3,000 a year are wanted of a small pad that gives thumb and finger a hold on wire tongs.

The tongs have two straight arms of round wire, 2.6 mm in diameter and 39 mm apart on centres. One pad sits on the outer side of each arm. Take the wire's axis as datum.
- The pad is fixed to the wire for good, without heat that would soften spring-temper metal.
- The user presses it straight towards the wire, with up to 20 N. Fingers may be wet with brine.
- The tongs go into a jar with a 65 mm mouth, so the pad may stand out 13 mm from the wire's axis.
- It is seen from outside, on silver-coloured ware with flower ornament.

A bare 2.6 mm wire would cut into the finger at 20 N, so the pad spreads the force over a rosette 15 mm across. It is investment cast in phosphor bronze, which takes soft solder and silver like the wire.

The back is flat, 0.3 mm outside the wire's axis, with a round-bottomed groove of 1.35 mm radius across it. Slightly less than half of the wire lies in the groove, so the pad can be laid on from the side. The bed is about 14 mm long. The pinch presses the pad onto the wire, and the solder mainly stops it turning or sliding.

The face has five petals. They are higher at the rim than near the middle, and a ringed boss rises at the centre, so a wet fingertip has edges to hold. Clefts and shallow veins mark the petals. The boss tops out 5.1 mm from the wire's axis. The casting is fed from the plain back, where the gate's mark is hidden.

CAD program (CadQuery, mm):

```python
"""Finger pad."""

import cadquery as cq

SOLDER = 0.1  # play on diameter in every soldered socket
WIRE_D = 2.6
ROSETTE_R, ROSETTE_BACK, ROSETTE_PETALS, PETAL_R, BOSS_R = 7.5, 0.3, 5, 5.2, 2.8
BOSS_Z, CLEFT, VEIN, VEIN_TURNS = 2.3, (5, 3.3, 0.5, 6), (4.6, 3.15, 0.3, 2.6), (-16, 0, 16)  # grooves: middle radius, height, section radius, length
BOSS_RING, BOSS_RING_Z = (3.0, 0.4), 2.7
ROSETTE = [(0, ROSETTE_BACK), (ROSETTE_R + 0.1, ROSETTE_BACK), (ROSETTE_R + 0.1, 3.6), (2, 2.6), (0, 2.6)]
RIM_FILLET = 1.4

pad = (
    cq.Workplane("XZ")
    .polyline(ROSETTE)
    .close()
    .revolve(360, (0, 0, 0), (0, 1, 0))
    .edges(">Z")
    .fillet(RIM_FILLET)
)

petals = (
    cq.Sketch()
    .parray(ROSETTE_R - PETAL_R, -90, 360, ROSETTE_PETALS)
    .circle(PETAL_R)
    .reset()
    .clean()
)
pad = pad.intersect(cq.Workplane("XY").placeSketch(petals).extrude(5))

for (middle, z, r, length), tilt, turn in [(CLEFT, 85, 90)] + [(VEIN, 80, turn - 90) for turn in VEIN_TURNS]:
    groove = (
        cq.Workplane("XY")
        .cylinder(length, r)
        .rotate((0, 0, 0), (0, 1, 0), tilt)
        .translate((middle, 0, z))
    )
    for i in range(ROSETTE_PETALS):
        pad = pad.cut(groove.rotate((0, 0, 0), (0, 0, 1), turn + i * 360 / ROSETTE_PETALS))

pad = pad.union(cq.Workplane("XY", origin=(0, 0, BOSS_Z)).sphere(BOSS_R, angle1=0))
pad = pad.union(cq.Workplane(obj=cq.Solid.makeTorus(*BOSS_RING, cq.Vector(0, 0, BOSS_RING_Z))))

# bed for the wire
pad = pad.cut(cq.Workplane("XZ").circle((WIRE_D + SOLDER) / 2).extrude(1.5 * ROSETTE_R, both=True))

result = pad
```
